Design the lid that closes the plug chamber at the back of a motor. Service crews take it off to reach the plugs, often after years, when paint and gasket have stuck.

Measure from the chamber's end face. Its outline is a circle of radius 86.4 mm with four flats 86.9 mm from the axis. Each flat runs from 38.4 mm on one side of its middle to 50.4 mm on the other, and past its shorter end the outline steps in to 70.9 mm. Four M5 threads, 13 mm deep, lie at (79, 43) and its quarter turns, seen from inside the motor; low screw heads are 8.5 mm across. The rim round the chamber's mouth is at least 3.5 mm wide.

A 1.5 mm rubber sheet lies between and must end up 1.15 mm thick, however hard the screws are tightened. On the axis a 16 mm washer and screw head stand 3.8 mm out of the chamber. Two plug brackets stand 1 mm out, up to 72 mm from the axis.

IP54, indoors, 3,000 a year.

A screw tightened on rubber alone has no firm end, so I cast a round stop at each screw, 8.6 mm across and 1.15 mm high. The stops meet the housing metal to metal and fix the gasket's squeeze.

At 3,000 a year a die casting in A380 gives stops, screw holes and recesses without machining. The holes taper from 6.2 to 5.5 mm so that they leave the die. The tool parts at the sealing face.

The back wall is 3 mm thick. A round pocket of 154 mm inside it reaches 5 mm from the housing's face and clears the screw head on the axis by 1.2 mm. The screw heads sit in recesses, almost level with the crowned back.

For a stuck cover there are four slots at the edge, 10 mm wide and 1.5 mm high, where a screwdriver can lift it.

The model, in FreeCAD:

```python
"""Rear cover. Z is the motor's axis, and a station is a place along it: the chamber's end face lies at Z = -237, and the cover's back points to -Z."""

import math
import FreeCAD as App
import Part
from FreeCAD import Vector

WIDTH = 175
HALF = WIDTH / 2
LEAD_IN = 0.5
CLEARANCE = {4: 4.5, 5: 5.5, 6: 6.6, 8: 9, 10: 11}  # ISO 273, medium
REAR_SEAM = -237
VALLEY_R = 4
REAR_CORNER_R = 87
REAR_SHOULDER, REAR_SHOULDER_R = 51, 4
RELIEF_SIDE, RELIEF_BACK = 39, 71.5
EDGE_R = 2.5
GASKET_SET = 1.15
STOP_D = 8.6
COVER_FACE = REAR_SEAM - GASKET_SET
COVER_BACK, COVER_RIM = -245, -241.5
CROWN_FROM, CROWN_TO = 78, 102
COVER_WALL, COVER_POCKET_D, COVER_DRAFT = 3, 154, 3
COVER_SCREW = 5
COVER_SCREW_AT = (79, 43)
COVER_SEAT = -240.8
COVER_RECESS_D = 10
PRY_AT, PRY_W, PRY_H, PRY_DEPTH = -31, 10, 1.5, 2


def polar(r, angle):
    return r * math.cos(math.radians(angle)), r * math.sin(math.radians(angle))


def turned_by(point, angle):
    c, s = polar(1, angle)
    return point[0] * c - point[1] * s, point[0] * s + point[1] * c


def four(point):
    """A point and its copies on the other three sides."""
    return [turned_by(point, 90 * k) for k in range(4)]


def turned_arcs(arcs, angle):
    return [(turned_by(centre, angle), r, a + angle, b + angle) for centre, r, a, b in arcs]


def outline_wire(arcs, station, inset):
    """Arcs (centre, radius, from angle, to angle) joined by lines, counterclockwise, moved inwards by the inset. Clockwise arcs are hollow."""
    runs = []
    for (x, y), radius, a, b in arcs:
        r = radius - inset if b > a else radius + inset
        points = []
        for angle in (a, (a + b) / 2, b):
            dx, dy = polar(r, angle)
            points.append(Vector(x + dx, y + dy, station))
        runs.append(points)
    edges = []
    for run, following in zip(runs, runs[1:] + runs[:1]):
        edges.append(Part.Arc(*run).toShape())
        if run[2].distanceToPoint(following[0]) > 1e-5:
            edges.append(Part.LineSegment(run[2], following[0]).toShape())
    return Part.Wire(edges)


def drafted(arcs, start, end, draft_angle):
    """An outline drawn from one station to another, narrowing as it goes."""
    inset = abs(end - start) * math.tan(math.radians(draft_angle))
    return Part.makeLoft([outline_wire(arcs, start, 0), outline_wire(arcs, end, inset)], True, True)


def drafted_round(radius, point, start, end, draft_angle):
    """A circle drawn from one station to another, narrowing as it goes."""
    height = abs(end - start)
    end_radius = radius - height * math.tan(math.radians(draft_angle))
    direction = Vector(0, 0, 1 if end > start else -1)
    return Part.makeCone(radius, end_radius, height, Vector(point[0], point[1], start), direction)


def edges_at(part, station):
    return [e for e in part.Edges if abs(e.BoundBox.ZMin - station) < 0.01 and abs(e.BoundBox.ZMax - station) < 0.01]


def rear_outline():
    """The cover's outline at its sealing face, 0.6 larger all round than the housing's end: a circle with four flats, stepped in past the shorter end of each."""
    valley_y = REAR_SHOULDER + VALLEY_R
    valley_x = math.sqrt((REAR_CORNER_R + VALLEY_R) ** 2 - valley_y ** 2)
    valley_angle = math.degrees(math.atan2(valley_y, valley_x))
    relief_y = RELIEF_BACK - VALLEY_R
    relief_x = math.sqrt((REAR_CORNER_R - VALLEY_R) ** 2 - relief_y ** 2)
    relief_angle = math.degrees(math.atan2(relief_y, relief_x))
    side = [
        ((HALF - EDGE_R, -RELIEF_SIDE + EDGE_R), EDGE_R, -90, 0),
        ((HALF - REAR_SHOULDER_R, REAR_SHOULDER - REAR_SHOULDER_R), REAR_SHOULDER_R, 0, 90),
        ((valley_x, valley_y), VALLEY_R, 270, 180 + valley_angle),
        ((0, 0), REAR_CORNER_R, valley_angle, relief_angle),
        ((relief_x, relief_y), VALLEY_R, relief_angle, 90),
        ((RELIEF_SIDE + EDGE_R, RELIEF_BACK + EDGE_R), EDGE_R, 270, 180),
    ]
    return [arc for k in range(4) for arc in turned_arcs(side, 90 * k)]


pocket = drafted_round(COVER_POCKET_D / 2, (0, 0), COVER_FACE, COVER_BACK + COVER_WALL, 3 * COVER_DRAFT)
recesses = [drafted_round(COVER_RECESS_D / 2 + 0.2, p, COVER_BACK, COVER_SEAT, COVER_DRAFT + 2) for p in four(COVER_SCREW_AT)]
holes = [drafted_round(CLEARANCE[COVER_SCREW] / 2 + 0.35, p, REAR_SEAM, COVER_SEAT, COVER_DRAFT + 2) for p in four(COVER_SCREW_AT)]
stops = [drafted_round(STOP_D / 2, p, COVER_FACE, REAR_SEAM, COVER_DRAFT + 2) for p in four(COVER_SCREW_AT)]

pry_x, pry_y = PRY_DEPTH - 1, PRY_W / 2 - 1
pry_slot = [
    ((HALF + pry_x, PRY_AT + pry_y), 1, 0, 90),
    ((HALF - pry_x, PRY_AT + pry_y), 1, 90, 180),
    ((HALF - pry_x, PRY_AT - pry_y), 1, 180, 270),
    ((HALF + pry_x, PRY_AT - pry_y), 1, 270, 360),
]
pry_slots = [drafted(turned_arcs(pry_slot, 90 * k), COVER_FACE, COVER_FACE - PRY_H, 3 * COVER_DRAFT) for k in range(4)]

# The crown's arc leaves the flat back at a tangent
crown_w, crown_h = CROWN_TO - CROWN_FROM, COVER_RIM - COVER_BACK
crown_r = (crown_w ** 2 + crown_h ** 2) / (2 * crown_h)
crown_half = math.atan2(crown_h, crown_w)
crown_start = Vector(CROWN_FROM, 0, COVER_BACK)
crown_mid = Vector(CROWN_FROM + crown_r * math.sin(crown_half), 0, COVER_BACK + crown_r * (1 - math.cos(crown_half)))
crown_end = Vector(CROWN_TO, 0, COVER_RIM)
crown_arc = Part.Arc(crown_start, crown_mid, crown_end).toShape()
crown_lines = Part.makePolygon([
    crown_end,
    Vector(CROWN_TO, 0, COVER_BACK - 1),
    Vector(CROWN_FROM, 0, COVER_BACK - 1),
    crown_start,
])
crown = Part.Face(Part.Wire([crown_arc] + crown_lines.Edges)).revolve(Vector(0, 0, 0), Vector(0, 0, 1), 360)

cover = drafted(rear_outline(), COVER_FACE, COVER_BACK, COVER_DRAFT)
cover = cover.cut(crown)
cover = cover.cut(pocket)
cover = cover.makeFillet(EDGE_R, edges_at(cover, COVER_BACK + COVER_WALL))
cover = cover.cut(recesses)
cover = cover.makeFillet(LEAD_IN, edges_at(cover, COVER_SEAT))
cover = cover.fuse(stops).removeSplitter()
cover = cover.cut(holes)
cover = cover.cut(pry_slots)

result = cover
Part.show(result)
```
